Rear half of a peristaltic pump head. Datum: rotor axis; rear face z = 0; y up.
- Sits on posts: M4 screws at (±31, −18), 4 mm dowels entering 10 at (±25, −7). Two plain posts, 10 across, bear on the rear face at (±31, 21).
- Rotor bearing 10 × 19 × 5, front face at z = 10. The rotor sweeps 47 diameter from z = 11.5.
- A sliding block rises 16 along this part's front face, z = 10, guided by edges 78.7 apart and hooked behind them at z = 7.
- The block's 10 mm camshaft rises from y = 34 to 50. Its eccentric's 32 mm bearing, z 2 to 6, stays at y = 42 and travels between x = −8 and 0.7, pushing up with 175 N.
- Front half meets at z = 25: 2.9 tapping screws and 6.47 spigots at (±15, −37).
- Tube retainers, 3.8 thick, slide at x = ±37.5 on 4.2 springs standing at y = −29, z = 25.
- Tube, 11.1, leaves sideways at y = −7.6, z = 25.
- Leaks must drain. 3,000 yearly.

So many guides and seats in one piece call for a moulding. I choose glass-filled PPS, which is stiff and resists solvents. The shape is moulded with draft, 2.6 mm walls and 2 mm ribs; the bearing seat, track, rails and spigot sockets are then machined, since they need closer fits: the 6.5 mm sockets leave their spigots only 0.03.

The track is a level slot 32.15 mm wide and 6.5 deep, so the cam's bearing rolls on one wall and clears the other by 0.15. It leaves 0.5 mm beyond the travel at x = −8 and, being symmetrical, 7.8 mm at the other end. An upright slot, 10.56 wide, passes the camshaft through the remaining plate.

The plate's edges are 3 mm thick rails for the block's hooks. The rotor bearing slides in a 19.01 mm seat.

One dowel gets a 4.1 mm hole and the other a short slot, so moulding error between them can't jam the head. Three 6 mm drains are split between the two halves and need no side cores. Channels hold the retainers, and shallow pockets at their lower ends seat the springs.

The part in build123d (millimetres):

```python
"""Head back."""

from math import cos, radians
from build123d import *

M4_HOLE = 4.5
POST_X = 31
POST_Y = 21
SCREW_Y = -18
DOWEL_X = 25
DOWEL_Y = -7
DOWEL_HOLE = 4.1
HEAD_W, HEAD_DOWN, HEAD_FOOT_R, HEAD_UP, HEAD_TOP_R, CREST = 84, 43, 24, 48, 20, (66, 62)
BACK_Z = 10
SPLIT_Z = 25
FRONT_Z = 40
WALL, PLATE, RIB, DRAFT, PLAY = 2.6, 3, 2, 0.6, 0.2
RAIL_W = 78.7
HOOK_X = 37.4
CHEEK_Y = -8
SILL_Y = -13.4
CORNER_Y = -10
LUG_X = 15
LUG_Y = -37
SOCKET_D = 6.5
SPIGOT_L = 2
DRAIN_X = 24
DRAIN_D = 6
MAIN_BEARING = (10, 19, 5, 12.9)
CAM_BEARING = (25, 32, 4, 27.2)
CAM_Y = 34
CAM_D = 9.96
THROW = 8
TRACK_DEEP = 6.5
TRACK_PLAY = 0.15
OVER_CENTRE = 5
RETAINER_X, RETAINER_T, RETAINER_FOOT, RETAINER_UP, RETAINER_DOWN = 37.5, 4, -27, 8.5, 1  # travel for tubes of 4 to 11.1
STOP = (10, 2.5)
POD_Y = -31.5
SPRING_D = 4.2
SPRING_SEAT = -29
STROKE = 2 * THROW * cos(radians(OVER_CENTRE))
TRACK_Y, TRACK_L, TRACK_W = CAM_Y + STROKE / 2 - TRACK_PLAY / 2 + 0.01, 2 * THROW + 1, CAM_BEARING[1] + TRACK_PLAY  # the tube holds the cam against the upper wall
HOUSING_D = MAIN_BEARING[1] + 0.01
UP, DOWN = (Align.CENTER, Align.CENTER, Align.MIN), (Align.CENTER, Align.CENTER, Align.MAX)
STANDING, HANGING = (Align.CENTER, Align.MIN), (Align.CENTER, Align.MAX)
CUT = Mode.SUBTRACT
SIDES = (-1, 1)
POSTS, HEAD_SCREWS, DOWELS, LUGS = ([(-x, y), (x, y)] for x, y in ((POST_X, POST_Y), (POST_X, SCREW_Y), (DOWEL_X, DOWEL_Y), (LUG_X, LUG_Y)))


def head_foot(top):
    with BuildSketch() as foot:
        with Locations((0, -HEAD_DOWN)):
            Rectangle(HEAD_W, HEAD_DOWN + top, align=STANDING)
        fillet(foot.vertices().group_by(Axis.Y)[0], HEAD_FOOT_R)
    return foot.sketch


def head_pods():
    """The corners that house the retainers' springs."""
    with BuildSketch() as pods:
        with Locations((0, POD_Y)):
            Rectangle(HEAD_W, CHEEK_Y - POD_Y, align=STANDING)
        fillet(pods.vertices().group_by(Axis.Y)[0], 2.5)
    return pods.sketch


def head_top(width, bottom):
    with BuildSketch() as top:
        with Locations((0, bottom)):
            Rectangle(width, HEAD_UP - bottom, align=STANDING)
        fillet(top.vertices().group_by(Axis.Y)[-1], HEAD_TOP_R)
    return top.sketch


def head_crest():
    with BuildSketch() as crest:
        with Locations((0, CREST[1])):
            Trapezoid(CREST[0], 22, 60, align=HANGING)
        fillet(crest.vertices().group_by(Axis.Y)[-1], 14)
    return crest.sketch


def rotor_room(outline, lug_d):
    """The room inside the head's walls, between the retainers' channels and round the screws' lugs."""
    with BuildSketch() as room:
        add(outline)
        offset(amount=-WALL)
        Rectangle(2 * (RETAINER_X - RETAINER_T / 2 - PLAY - RIB), 200, mode=Mode.INTERSECT)
        with Locations([(i * (POST_X + 5), SCREW_Y) for i in SIDES]):
            SlotCenterToCenter(10, M4_HOLE + 2 * RIB, mode=CUT)
        with Locations([(i * LUG_X, LUG_Y - 5) for i in SIDES]):
            SlotCenterToCenter(10, lug_d, rotation=90, mode=CUT)
    return room.sketch


def channels(low, high=0):
    with BuildSketch() as pair:
        with Locations([(i * RETAINER_X, low) for i in SIDES]):
            Rectangle(RETAINER_T + 2 * PLAY, high - low, align=STANDING)
    return pair.sketch


def openings():
    """Between the head's halves: the tube's way over the sills, the windows for the retainers' stops, and the drains."""
    half, low, high = FRONT_Z - SPLIT_Z, RETAINER_FOOT - RETAINER_DOWN, RETAINER_FOOT + STOP[1] + RETAINER_UP
    with BuildPart() as gate:
        with BuildSketch(Plane.ZY.offset(-HEAD_W)):
            with Locations((SPLIT_Z, 0)):
                Polygon((0, SILL_Y), (4, SILL_Y + 0.2), (half, CORNER_Y), (half, 100), (-half, 100), (-half, CORNER_Y), (-4, SILL_Y + 0.2), align=None)
        extrude(amount=2 * HEAD_W)
        with BuildSketch(Plane.ZY.offset(RETAINER_X), Plane.ZY.offset(-RETAINER_X - HEAD_W / 2)):
            with Locations((SPLIT_Z, 0)):
                w = STOP[0] / 2 + PLAY
                Polygon((0, low - 0.06), (w, low), (w, high), (0, high + 0.06), (-w, high), (-w, low), align=None)
        extrude(amount=HEAD_W / 2)
        with Locations([Location((x, -HEAD_DOWN, SPLIT_Z), (90, 0, 0)) for x in (-DRAIN_X, 0, DRAIN_X)]):
            Cylinder(DRAIN_D / 2, 4 * WALL)
    return gate.part


def back_outline():
    with BuildSketch() as outline:
        add([head_foot(CHEEK_Y), head_pods(), head_top(2 * (HOOK_X - PLAY), CHEEK_Y), head_crest()])
    return outline.sketch


_, outside, wide, _ = MAIN_BEARING
with BuildPart() as back:
    with BuildSketch(Plane.XY.offset(BACK_Z)):
        add([head_foot(CHEEK_Y), head_pods()])
    extrude(amount=SPLIT_Z - BACK_Z, taper=DRAFT)
    with BuildSketch(Plane.XY.offset(SPLIT_Z)):
        add([rotor_room(head_foot(20), 11), channels(SPRING_SEAT + 1)])
    extrude(amount=BACK_Z - SPLIT_Z, taper=DRAFT, mode=CUT)
    add(openings(), mode=CUT)
    with BuildSketch(Plane.XY.offset(SPLIT_Z)):
        add(channels(SPRING_SEAT, SPRING_SEAT + 2))
    extrude(amount=-SPRING_D / 2 - PLAY, mode=CUT)
    with BuildSketch(Plane.XY.offset(BACK_Z)):
        add(back_outline())
    extrude(amount=-BACK_Z, taper=DRAFT)
    with BuildSketch(Plane.XY.offset(BACK_Z)):  # rails for the block's hooks
        add(head_top(RAIL_W, CHEEK_Y - 1))
    extrude(amount=-PLATE)
    with BuildSketch():  # pockets between the ribs
        add(back_outline())
        offset(amount=-WALL)
        with Locations((0, TRACK_Y)):
            SlotCenterToCenter(TRACK_L, TRACK_W + 8, mode=CUT)
        Circle(outside / 2 + WALL, mode=CUT)
        with Locations(HEAD_SCREWS + DOWELS):
            Circle(4.5, mode=CUT)
        with Locations(HEAD_SCREWS):
            Rectangle(RIB, HEAD_DOWN, align=HANGING, mode=CUT)
        with Locations([(x, y - 5) for x, y in LUGS]):
            SlotCenterToCenter(10, 11, rotation=90, mode=CUT)
        with GridLocations(0, -SCREW_Y, 1, 3):
            Rectangle(HEAD_W, RIB, mode=CUT)
        Rectangle(RIB, 200, mode=CUT)
    extrude(amount=BACK_Z - PLATE, taper=1, mode=CUT)
    with BuildSketch():
        with Locations((0, TRACK_Y)):
            SlotCenterToCenter(TRACK_L, TRACK_W)
    extrude(amount=TRACK_DEEP, mode=CUT)
    with BuildSketch(Plane.XY.offset(TRACK_DEEP)):
        with Locations((0, CAM_Y + STROKE / 2)):
            SlotCenterToCenter(STROKE + 0.6, CAM_D + 3 * PLAY, rotation=90)
    extrude(amount=BACK_Z - TRACK_DEEP, taper=-DRAFT, mode=CUT)
    with Locations((0, 0, BACK_Z)):
        Cylinder(HOUSING_D / 2, wide, align=DOWN, mode=CUT)
    with Locations((0, 0, BACK_Z - PLATE - wide)):
        Cone(outside / 2 - 1.1, outside / 2 - 1.2, PLATE, align=UP, mode=CUT)
    Cylinder(outside / 2 + WALL + 1, BACK_Z - PLATE - wide, align=UP, mode=CUT)
    with Locations(HEAD_SCREWS):
        Cone(M4_HOLE / 2 + 0.15, M4_HOLE / 2 - 0.1, SPLIT_Z, align=UP, mode=CUT)
    with BuildSketch(Plane.XY.offset(1)) as dowels:  # a hole for one dowel and a slot for the other, with a lead-in
        with Locations(DOWELS[0]):
            Circle(DOWEL_HOLE / 2)
        with Locations(DOWELS[1]):
            SlotCenterToCenter(3 * PLAY, DOWEL_HOLE)
    extrude(amount=BACK_Z, mode=CUT)
    extrude(dowels.sketch, amount=-1, taper=-35, mode=CUT)
    with Locations(LUGS):
        Cone(3.2, 3, SPLIT_Z - 5, align=UP, mode=CUT)
        Cylinder(1.6, SPLIT_Z, align=UP, mode=CUT)
        with Locations((0, 0, SPLIT_Z)):
            Cylinder(SOCKET_D / 2, SPIGOT_L + PLAY, align=DOWN, mode=CUT)

result = back.part
```
